Between a robot's carrier and the conveyor frame above it we need a closing sheet that keeps paper dust out of the electronics. All positions are from the robot's centre, x across and y along.

It lies on two steel rails, x ±245 to ±345, and the conveyor frame's feet press it down there. Eight M12 screws pass through at x ±320, y ±160 and ±440, and two 10 mm dowels at (320, 300) and (-320, -300). Side panels stand at x ±358 as far as y ±550, end covers at x ±357 from y ±552 on, and nose panels begin at y ±575. One cable bush for a 40 mm hole goes at (-125, 48).

Service staff must reach the mounting screws of the units below from above. These lie in two fields: x -218 to 97, y -333 to -96; and x -167 to 110, y 90 to 330. Both must close again. The sheet carries no load of its own. 250 a year.

Nothing stands on this sheet between the rails, and the M12 joint already clamps it along both sides. So it can be thin and needs no screws of its own: 1.9 mm 5052 aluminium, laser-cut flat, 712 x 1,144 mm, which leaves 2 mm to each side panel and 1 mm to the end covers' sides.

The holes for the M12 screws are 13.5 mm and those for the dowels 11 mm. The dowels locate the frames above and below, and the deck must not fight them.

Two openings of 448 x 272 mm, centred at y ±216, uncover both fields of screws. They are alike, so their lids can share an outline. The corners of each opening are left standing, and each takes a self-clinching M5 nut in a 6.4 mm hole. A lid then screws down from above, with no loose nuts to fall into the electronics.

The model, in FreeCAD:

```python
"""Deck."""

import FreeCAD as App
import Part
from FreeCAD import Vector

T2 = 1.9
CLEAR = {3: 3.4, 4: 4.5, 5: 5.5, 6: 6.6, 8: 9, 10: 11, 12: 13.5}  # ISO 273 clearance holes
BOTH = (1, -1)
HALF_W = 360
DECK_Y = 572
MOUNT_X, MOUNT_Y, DOWEL_Y = 320, (-440, -160, 160, 440), 300
DOWEL_D = 10
GROMMET_HOLE = 40
DECK_HOLES = [(-125, 48), (0, -230), (50, 215)]  # in the deck, the front hatch and the rear hatch
HATCH_Y = 216
HATCH_OPENING = (448, 272)
HATCH_SCREWS = (436, 232)
HATCH_EAR = 12
CLINCH = {5: (6.4, 8.7, 2), 6: (8.7, 11, 4)}  # self-clinching nuts: hole, diameter, height


def pair(x, y):
    return [(x, y), (-x, y)]


def corners(w, h):
    return [(a * w / 2, b * h / 2) for b in BOTH for a in BOTH]


def plate(w, h):
    return Part.makeBox(w, h, T2, Vector(-w / 2, -h / 2, 0))


def round_corners(shape, radius):
    upright = [e for e in shape.Edges if e.BoundBox.ZLength > T2 / 2]
    return shape.makeFillet(radius, upright)


def hole(x, y, d):
    return Part.makeCylinder(d / 2, T2 + 2, Vector(x, y, -1))


def hatch_opening():
    """Its corners stay, and hold the hatch's nuts."""
    wide = plate(HATCH_OPENING[0], HATCH_SCREWS[1] - 2 * HATCH_EAR)
    deep = plate(HATCH_SCREWS[0] - 2 * HATCH_EAR, HATCH_OPENING[1])
    return round_corners(wide.fuse(deep).removeSplitter(), 8)


deck = round_corners(plate(2 * HALF_W - 8, 2 * DECK_Y), 4)

cuts = [hole(*p, CLEAR[12]) for y in MOUNT_Y for p in pair(MOUNT_X, y)]
cuts += [hole(x, y, CLEAR[DOWEL_D]) for x, y in [(MOUNT_X, DOWEL_Y), (-MOUNT_X, -DOWEL_Y)]]
cuts.append(hole(*DECK_HOLES[0], GROMMET_HOLE))
for side in BOTH:  # the units' mounting screws are reached here from above
    cuts.append(hatch_opening().translated(Vector(0, side * HATCH_Y, 0)))
    cuts += [hole(x, y + side * HATCH_Y, CLINCH[5][0]) for x, y in corners(*HATCH_SCREWS)]

result = deck.cut(cuts)
Part.show(result)
```
